We need the post on which a small friction hinge turns, 500,000 a year, for a cheap school compass. The hinge is stacked on it by hand before the housing goes on.

Measure from the seat of the lowest leg, z = 0. Above it come a leg, a plate and a second leg, together 4.8 mm, then a washer 0.5 mm thick; the plate has a slot 4 mm wide, the others 4 mm holes. A disc spring on the washer presses the stack with 150 N. An M2.5 × 0.45 screw, 8 mm long under its head, comes down through the spring with its head at z = 5.78 and pulls against your piece. Nothing but the stack may take that pull.

Below z = 0 the housing has a channel 6.1 mm wide and 1.15 deep, with a round closed end of 4.1 mm radius. In its floor, on the screw's axis, is a 2.6 mm hole: the screw's end must come out below your piece and reach 1 mm into it, to pin the housing. Your piece must not turn in it when the screw is driven or the legs swing.

The screw's pull has to come up under the lowest leg, so the sleeve ends in a flange, 8 mm across and 1.1 mm thick. Two flats, 6 mm apart, key it in the 6.1 mm channel.

The post is 3.9 mm across, for 0.1 mm of play in the legs. Tapped M2.5, it keeps 0.7 mm of wall outside the thread. The section of 7 mm² sees 150 / 7 = 21 MPa, which is little for brass.

Its length matters most. At 5.1 mm it stands 0.3 mm above the legs, so the washer is centred, yet ends 0.2 mm below the washer's top. The spring can therefore never rest on the post instead of the stack. A 0.2 mm chamfer leads the pieces on.

Brass C260 heads well from wire and runs quietly against the legs. The flange is trimmed to its flats, and the hole drilled and tapped right through.

The part in CadQuery (millimetres):

```python
"""Pivot sleeve."""

import cadquery as cq

FIT = 0.1
EYE_T, PLATE_T, PIVOT_HOLE = 2, 0.8, 4
STACK = 2 * EYE_T + PLATE_T
SCREW_D = 2.5
SLEEVE_D, SLEEVE_L, SLEEVE_LEAD = PIVOT_HOLE - FIT, STACK + 0.3, 0.2  # the hinge is stacked on it before the housing goes on
FLANGE_D, FLANGE_AF, FLANGE_H = 8, 6, 1.1  # its two flats are keyed in the housing's channel

flange = (
    cq.Workplane("XY")
    .circle(FLANGE_D / 2)
    .extrude(-FLANGE_H)
    .intersect(cq.Workplane("XY").rect(FLANGE_AF, 2 * FLANGE_D).extrude(-FLANGE_H))
)
sleeve = (
    cq.Workplane("XY")
    .circle(SLEEVE_D / 2)
    .extrude(SLEEVE_L)
    .faces(">Z")
    .edges()
    .chamfer(SLEEVE_LEAD)
    .union(flange)
    .faces(">Z")
    .workplane()
    .hole(SCREW_D)
)

result = sleeve
```
